A 32-inch panel hangs behind the front frame of a robot's display, held along its two long sides. Design the piece that joins panel and frame; the same piece should serve left and right.

Datum: the panel's side face at mid-height, in the plane of the frame's back.

- Panel: 730 mm long, 30 mm deep, with M4 threads in its side at 0 and ±240 mm, 14 mm behind the datum plane.
- Frame: M4 studs 14.5 mm outside the panel's side, at -290, -60 and +290 mm, counted upward, on the right as seen from the front. On the other side the pattern is turned by 180 degrees.
- Room beside the panel: 29 mm.
- Panel and the boards on its back weigh 5.5 kg, shared by two pieces; sills shake them with 5 g in any direction.
- Indoor use. Need: 400 a year.

Two faces at right angles have to be joined along a line, so this is an angle: 1.5 mm aluminium, 620 mm long, laser cut and bent once. One leg, 22 mm wide, lies on the frame's back and fits the 29 mm beside the panel. The other, 26 mm deep, lies along the panel's side and stays within its 30 mm.

The frame leg has three 4.5 mm holes at the studs, and the panel leg three at the panel's threads. Turned end for end, the piece matches the other side, so one drawing covers both.

The worst shake pulls the panel off the frame: 5.5 kg at 5 g is 270 N, or 45 N at each of six studs. The lever from stud to upright leg is 13 mm. Even if only 60 mm of the leg works at each stud, the bending stress is about 26 MPa, so 1.5 mm is ample.

The part in CadQuery (millimetres):

```python
"""Panel bracket."""

import cadquery as cq

CLEAR = {3: 3.4, 4: 4.5, 5: 5.5, 6: 6.6}
SIDE_SCREW_W = 20
GLASS_T = 3
TAPE_T = 1
FRAME_T = 2
FRAME_W = GLASS_T + TAPE_T
LCD = (425, 730)
LCD_FIX_VS, LCD_STUD_U, LCD_STUD_VS = (-240, 0, 240), 227, (-290, -60, 290)
ANGLE_T, ANGLE_L, ANGLE_LEGS = 1.5, 620, (22, 26)


def holes(plane, points, d, depth):
    return cq.Workplane(plane).pushPoints(points).circle(d / 2).extrude(depth)


foot, leg = ANGLE_LEGS
bracket = (
    cq.Workplane("XZ")
    .polyline([(foot, 0), (0, 0), (0, -leg), (ANGLE_T, -leg), (ANGLE_T, -ANGLE_T), (foot, -ANGLE_T)])
    .close()
    .extrude(ANGLE_L / 2, both=True)
)
bracket = bracket.edges("|Y and <X and >Z").fillet(2 * ANGLE_T)
bracket = bracket.edges(cq.selectors.NearestToPointSelector((ANGLE_T, 0, -ANGLE_T))).fillet(ANGLE_T)

studs = [(LCD_STUD_U - LCD[0] / 2, v) for v in LCD_STUD_VS]
side_screws = [(v, FRAME_W + FRAME_T - SIDE_SCREW_W) for v in LCD_FIX_VS]
bracket = bracket.cut(holes("XY", studs, CLEAR[4], -ANGLE_T))
bracket = bracket.cut(holes("YZ", side_screws, CLEAR[4], ANGLE_T))

result = bracket
```
